This latch holds a breaker's sprung cradle until a trip bar lets it go. Positions are in mm from its pivot, first toward the trip bar's side, then toward the hand.

- Pivot: a 6.03 shaft that must turn with the latch.
- The cradle pushes toward the hand with 80 N on a roller at (-6, 23). The roller's axle has a 2.45 shank, riveted into the latch.
- The trip bar's tooth holds the latch by a flat face at 0, between 29.7 and 30.7 from the pivot. Once released, the latch swings under the tooth, which must neither drop nor lift.
- A fixed 6 mm bar at (0, 11.5) has to limit the swing, from 2° behind the latched position to 14.5° beyond it.
- A return spring of 0.9 wire hooks in at (-3.45, 4.8).
- Across, the roller needs everything up to 1.8 from the middle plane; a wall stands at 5.7.
- The release must stay light and repeatable for life.
- 2,000 a year.

Light release comes from the lever: the cradle's 80 N act only 6 beside the pivot, so the tooth holds 80 x 6 / 30.7 = 16 N. It does so on a strip 1 high and 3 wide. A worn edge there would change the trip, so the latch is 16MnCr5 with its head case hardened, and the back is ground where the tooth bears.

That back lies on a line through the pivot. The top is an arc of 30.7 about the pivot, so the tooth rides at one height while the latch swings beneath it.

A short straight slot, 6.6 wide, surrounds the fixed bar. Its ends are the stops for both directions, which saves separate ones.

The bore is 6, for a press fit, in a round hub of 12. Holes of 2.5 and 1 take the axle and the spring. The plate is 3 thick, within the 3.9 available. At 2,000 a year it is laser cut and reamed, then blackened after hardening. The spring's hole is drilled before hardening, as 1 is too small to laser cut cleanly in a plate of 3.

The part in build123d (millimetres):

```python
"""Trip latch. The cradle's nose pushes it open by its roller; the trip bar's tooth holds its top, and rides on that arc once it has let go. stock lies on its back. X and Z are the brief's two directions from the pivot; Y = 0 is the middle of the plate's thickness, which stands 3.3 from the brief's middle plane."""

from math import atan2, cos, degrees, dist, radians, sin
from build123d import *

CUT, KEEP = Mode.SUBTRACT, Mode.INTERSECT
XY = Plane.XY
XZ = Plane.XZ


def span(size, middle=0):
    return middle - size / 2, middle + size / 2


def turned(point, about, angle):
    """A point of a plane, turned about another."""
    x, y, a = point[0] - about[0], point[1] - about[1], radians(angle)
    return about[0] + x * cos(a) - y * sin(a), about[1] + x * sin(a) + y * cos(a)


def polar(start, length, angle):
    return turned((start[0] + length, start[1]), start, angle)


def heading(a, b):
    return degrees(atan2(b[1] - a[1], b[0] - a[0]))


SHAFT_D = 6
CRADLE_NOSE = (44.5, 61)
CRADLE_T = 3
LATCH_AT = (49.5, 42)
LATCH_R = 30.7
LATCH_STOP = polar(LATCH_AT, 11.5, 90)
LATCH_BACK, LATCH_FRONT = [(5.5, 0), (5.5, 15, 3), (0, 20, 3)], [(-8.2, LATCH_R), (-8.2, 26.5, 2), (-10.2, 23, 3), (-9.2, 8, 4), (-5.5, 0)]  # from its pivot
LATCH_RESET, LATCH_SWING, LATCH_SLOT_PLAY = -2, 14.5, 0.3  # degrees at which its slot's ends meet the fixed bar, and the slot's play round that bar
ROLLER = (8, 3.5, 3.4)  # outside, bore, width: the cradle's 80 N throw the latch open against a friction of up to 0.54
ROLLER_AT = (43.5, CRADLE_NOSE[1] + ROLLER[0] / 2)
ROLLER_SHANK = 2.5
TORSION_WIRE = 0.9
TORSION_R = (SHAFT_D + TORSION_WIRE) / 2
TORSION_LEGS, TORSION_HOLE = (11.5, 4.8), 1  # to the fixed bar, to the latch


def level(plane, at):
    """The plane, moved to a coordinate of the axis that it is square to."""
    return plane.offset(at * sum(plane.z_dir))


def pull(sketch, plane, ends, mode, taper=0):
    way = plane.z_dir * sum(plane.z_dir) * (1 if ends[1] > ends[0] else -1)
    faces = [f if f.normal_at().dot(way) > 0 else -f for f in sketch.faces()]
    extrude(faces, abs(ends[1] - ends[0]), dir=way, taper=taper, mode=mode)


def plate(corners, ends, plane=XY, mode=Mode.ADD, taper=0):
    """Extrudes an outline; a corner's third number is its radius."""
    if sum(a[0] * b[1] - a[1] * b[0] for a, b in zip(corners, corners[1:] + corners[:1])) < 0:
        corners = corners[::-1]
    with BuildSketch(level(plane, ends[0])) as sketch:
        with BuildLine():
            Polyline([c[:2] for c in corners], close=True)
        make_face()
        for c in corners:
            if len(c) > 2 and c[2]:
                fillet(sketch.vertices().sort_by_distance((*c[:2], 0))[0], c[2])
    pull(sketch.sketch, plane, ends, mode, taper)


def rounds(centres, d, ends, plane=XY, mode=Mode.ADD, taper=0):
    with BuildSketch(level(plane, ends[0])) as sketch:
        with Locations(*centres):
            Circle(d / 2)
    pull(sketch.sketch, plane, ends, mode, taper)


def holes(centres, d, ends, plane=XY, taper=0):
    rounds(centres, d, ends, plane, CUT, taper)


def obround(a, b, width, ends, plane=XY, mode=Mode.ADD, taper=0):
    with BuildSketch(level(plane, ends[0])) as sketch:
        with Locations(((a[0] + b[0]) / 2, (a[1] + b[1]) / 2)):
            SlotCenterToCenter(dist(a, b), width, rotation=heading(a, b))
    pull(sketch.sketch, plane, ends, mode, taper)


def about(origin, corners):
    return [(c[0] - origin[0], c[1] - origin[1], *c[2:]) for c in corners]


AXIS = [(0, 0)]
LATCH_HOLES = [((0, 0), SHAFT_D), (about(LATCH_AT, [ROLLER_AT])[0], ROLLER_SHANK), ((-TORSION_R, TORSION_LEGS[1]), TORSION_HOLE)]
stock = 0

reach, (foot, hip, (_, neck, r)) = dist(LATCH_AT, LATCH_STOP), LATCH_BACK
short = degrees((LATCH_SLOT_PLAY - 0.03) / reach)
with BuildPart() as latch:
    plate([foot, hip, (stock, neck, r), (stock, LATCH_R + 1), *LATCH_FRONT], span(CRADLE_T), XZ)
    rounds(AXIS, 2 * LATCH_R, span(CRADLE_T), XZ, KEEP)
    rounds(AXIS, 2 * SHAFT_D, span(CRADLE_T), XZ)
    obround(*[polar((0, 0), reach, 90 + a) for a in (LATCH_RESET + short, LATCH_SWING - short)], SHAFT_D + 2 * LATCH_SLOT_PLAY, span(CRADLE_T), XZ, CUT)
    for centre, d in LATCH_HOLES:
        holes([centre], d, span(CRADLE_T), XZ)

result = latch.part
```
